When a stripper ring is released from a punch tool's guide, springs push it out with about 31 N, and this part must stop it after 5 mm. It sits in a 5 mm radial hole through the guide's wall, which runs from radius 52 to 54.98 mm. It reaches into a slot in the ring, 5.2 mm wide, with its floor at radius 49 mm. The guide slides in a close turret bore, so nothing may stand out of its outside. For service the part has to leave inward, through a 5.2 mm hole in the ring. Two go in each tool, 2,000 a year.

A screw or pin with a head could not leave inward through a 5.2 mm hole, so I use a plain pin held by its fit alone. I turn it from 42CrMo4 bar, part it off and grind it to 5.02 mm, which is 0.02 mm tight in the 5 mm hole.

The guide's outside is curved, so a flat end 5 mm wide has to sit about 0.06 mm below the crown for its edges not to stand out. That leaves 5.9 mm down to the slot's floor. I make the pin 5.5 mm long, which keeps 0.4 mm clear of the floor and puts about 2.6 mm of pin in the ring's path, ample for 31 N. A 0.5 mm chamfer on the inner end starts it in the hole when it is pressed in from outside.

The model, in CadQuery:

```python
"""Retaining pin."""

import cadquery as cq

EDGE = 0.5
PRESS = 0.02
RETAINER_D = 5
RETAINER_L = 5.5

pin = (
    cq.Workplane("XY")
    .circle((RETAINER_D + PRESS) / 2)
    .extrude(RETAINER_L)
    .faces("<Z")
    .edges()
    .chamfer(EDGE)
)

result = pin
```
